Bottom deck of a camera quadcopter, 3,000 a year. Millimetres, x/y from the frame's centre, nose toward -y, ± for both sides.
- M3 screws. Frame spacers: ±30.1/-147.4, ±64.3/-42.8, ±83.2/-149.4, ±117.6/-2.6, ±19.3/-199.4, ±46.3/7.2, ±45/160, 0/110. Landing gear: ±43 and ±77, each at 22 and 34. Power board: ±24/-24, ±20/50. Battery socket: ±18.5/-70, body 28 x 13.5 between them.
- 2.9 mm screws. Side pieces: ±85/-128, ±82/-76. Rail hangers: ±51 and ±69, each at -134 and -86. Tray guides: ±35.5/66, ±35.5/134.
- Arm lock pins, 8.2 mm holes: ±14.2/-141.4, ±28.2/-130.5, ±53.1/-55.5, ±64.7/-59.8.
- Payload socket M12: 0/-108.
- Grommets for 16 mm holes in 2 mm panels: 38/-23, -45/82.
- Each arm brings up to 10.5 N m of bending. Live boards stand close above.

Nearly all the holes are given, so what I choose is the sheet, the outline and what to leave out. With live boards and a battery socket on it, I want an insulator: phenolic laminate, routed in one set-up with every hole. The grommets settle the thickness at 2 mm.

The outline follows the spacers. It is 181 mm wide at the nose, where the front arms are rooted, then runs out to a wing on each side. The wing is there to carry the spacer at ±117.6. Behind it the plate narrows toward the tail, where the battery hangs.

Eight windows take out weight between the screw groups, and a ninth lets the battery socket through. The lightening windows have corners of 4 or 6 mm radius, which a router cuts easily and which don't start cracks. The lock pins bear on the bare edge of their 8.2 mm holes, so wear there is what I would watch.

The model, in CadQuery:

```python
"""Lower plate."""

import math
import cadquery as cq

FRONT_ROTOR, REAR_ROTOR = (299, -256), (315, 256)  # left side
FRONT_SWEEP, REAR_SWEEP = -22, 50  # arms from the cross axis
FRONT_ARM, REAR_ARM = 290, 390  # fold axis to rotor
FRONT_FOLD, REAR_FOLD = -60, 40
PLATE_T = 2
M3_CLEAR = 3.4
TAP_CLEAR = 3.1
ARM_D = 24
POST_D = 6  # frame spacer, also the fold's pivot and its stops
SLEEVE_HALF = 15
LOCK_X = -17
LOCK_HOLE = 8.2
LOCK_D = 8
LOCK_TAPER = 7
LOCK_RESERVE = 2.5
LOCK_OFFSET = (LOCK_HOLE - LOCK_D) / 2 + LOCK_RESERVE * math.tan(math.radians(LOCK_TAPER))
STOP_X, TUBE_STOP_X = 50, 65  # spacers that stop the sleeve, and the rear tube
SIDE_BOSSES = [(85, -128), (82, -76)]
LEG_PIVOT = (76, 28, 358)
HOUSING_SCREWS = [(x, y) for x in (-33, 1) for y in (-6, 6)]
RAIL_X = 60
HANGER_Y = (-134, -86)
HANGER_PITCH = 18
PAYLOAD_SOCKET, PAYLOAD_THREAD = (0, -108), 12  # GX12, between the rails
GUIDE_SCREW_X, GUIDE_SCREWS = 35.5, (66, 134)
LATCH, MIDDLE_SPACER = (45, 160), (0, 110)  # the tray's captive thumb screw goes into a frame spacer
POWER_HOLES = [(24, -24), (20, 50), (-24, -24), (-20, 50)]
SOCKET_Y = -70
LOOM_HOLE = 16
SERVO_HOLES = [(38, -23), (-45, 82)]  # grommets for the leads of the landing gear's servos


def polar(radius, angle, start=(0, 0)):
    return start[0] + radius * math.cos(math.radians(angle)), start[1] + radius * math.sin(math.radians(angle))


def both_sides(points):
    return [(side * p[0], *p[1:]) for p in points for side in (1, -1)]


FRONT_ROOT, REAR_ROOT = polar(-FRONT_ARM, FRONT_SWEEP, FRONT_ROTOR), polar(-REAR_ARM, REAR_SWEEP, REAR_ROTOR)
BESIDE_SLEEVE, BESIDE_TUBE = SLEEVE_HALF + POST_D / 2, (ARM_D + POST_D) / 2
REAR_STOP = polar(BESIDE_TUBE, REAR_SWEEP - 90, polar(TUBE_STOP_X, REAR_SWEEP, REAR_ROOT))
SPACERS = both_sides([
    FRONT_ROOT, REAR_ROOT,
    polar(BESIDE_SLEEVE, FRONT_SWEEP + 90, polar(STOP_X, FRONT_SWEEP, FRONT_ROOT)),
    REAR_STOP,
    polar(BESIDE_SLEEVE, FRONT_SWEEP + FRONT_FOLD - 90, polar(STOP_X, FRONT_SWEEP + FRONT_FOLD, FRONT_ROOT)),
    polar(BESIDE_SLEEVE, REAR_SWEEP + REAR_FOLD + 90, polar(STOP_X, REAR_SWEEP + REAR_FOLD, REAR_ROOT)),
    LATCH]) + [MIDDLE_SPACER]
LOCK_HOLES = both_sides([polar(math.copysign(LOCK_OFFSET, fold) * way, sweep + a + 90, polar(LOCK_X, sweep + a, root))
                         for root, sweep, fold in ((FRONT_ROOT, FRONT_SWEEP, FRONT_FOLD), (REAR_ROOT, REAR_SWEEP, REAR_FOLD)) for a, way in ((0, 1), (fold, -1))])


def rounded_outline(corners):
    """A closed outline through (x, y, radius)."""
    outline = cq.Sketch().polygon([c[:2] for c in corners + corners[:1]])
    for x, y, radius in corners:
        if radius:
            outline = outline.reset().vertices(cq.selectors.NearestToPointSelector((x, y, 0))).fillet(radius)
    return outline.reset()


def symmetric(half):
    return half + [(-x, y, r) for x, y, r in half[::-1] if x]


WING_EDGE = [(90.5, -120, 0), (86.6, -56, 20), (125, -1.5, 6), (111, 18, 10), (88, 46, 30)]
HANGER_SCREWS = [(RAIL_X + x, y) for y in HANGER_Y for x in (-HANGER_PITCH / 2, HANGER_PITCH / 2)]
GEAR_SCREWS = both_sides([(LEG_PIVOT[0] + x, LEG_PIVOT[1] + y) for x, y in HOUSING_SCREWS])
SOCKET_SCREWS, SOCKET_BODY = [(x, SOCKET_Y) for x in (18.5, -18.5)], (28, 13.5)  # QS8 panel socket


def lower_plate_plan():
    """Outline, windows and holes by size."""
    outline = symmetric([(0, -225, 150), (48, -216, 120), (90.5, -192, 8), *WING_EDGE, (78, 110, 200), (54, 190, 16)])
    windows = [symmetric([(16, 128, 6), (16, 158, 6)]), symmetric([(22, 58, 6), (22, 96, 6)]), symmetric([(12, -28, 6), (12, 28, 6)]),
               symmetric([(SOCKET_BODY[0] / 2 + 0.3, SOCKET_Y + y * (SOCKET_BODY[1] / 2 + 0.3), 1.6) for y in (-1, 1)]), symmetric([(9, -190, 6), (9, -160, 6)])]
    windows += [[(side * x, y, 4) for x, y in corners] for side in (1, -1) for corners in (((58, 54), (76, 54), (67, 112), (58, 112)), ((19, 168), (50, 168), (46, 183), (19, 183)))]
    holes = {M3_CLEAR: SPACERS + POWER_HOLES + SOCKET_SCREWS + GEAR_SCREWS,
             TAP_CLEAR: both_sides(SIDE_BOSSES + HANGER_SCREWS + [(GUIDE_SCREW_X, y) for y in GUIDE_SCREWS]), LOCK_HOLE: LOCK_HOLES,
             PAYLOAD_THREAD + 0.2: [PAYLOAD_SOCKET], LOOM_HOLE: SERVO_HOLES}
    return outline, windows, holes


def routed_plate(outline, windows, holes, thickness=PLATE_T):
    plate = cq.Workplane("XY").placeSketch(rounded_outline(outline)).extrude(thickness)
    for w in windows:
        plate = plate.cut(cq.Workplane("XY").placeSketch(rounded_outline(w)).extrude(thickness))
    for d, places in holes.items():
        plate = plate.cut(cq.Workplane("XY").pushPoints(places).circle(d / 2).extrude(thickness))
    return plate


result = routed_plate(*lower_plate_plan())
```
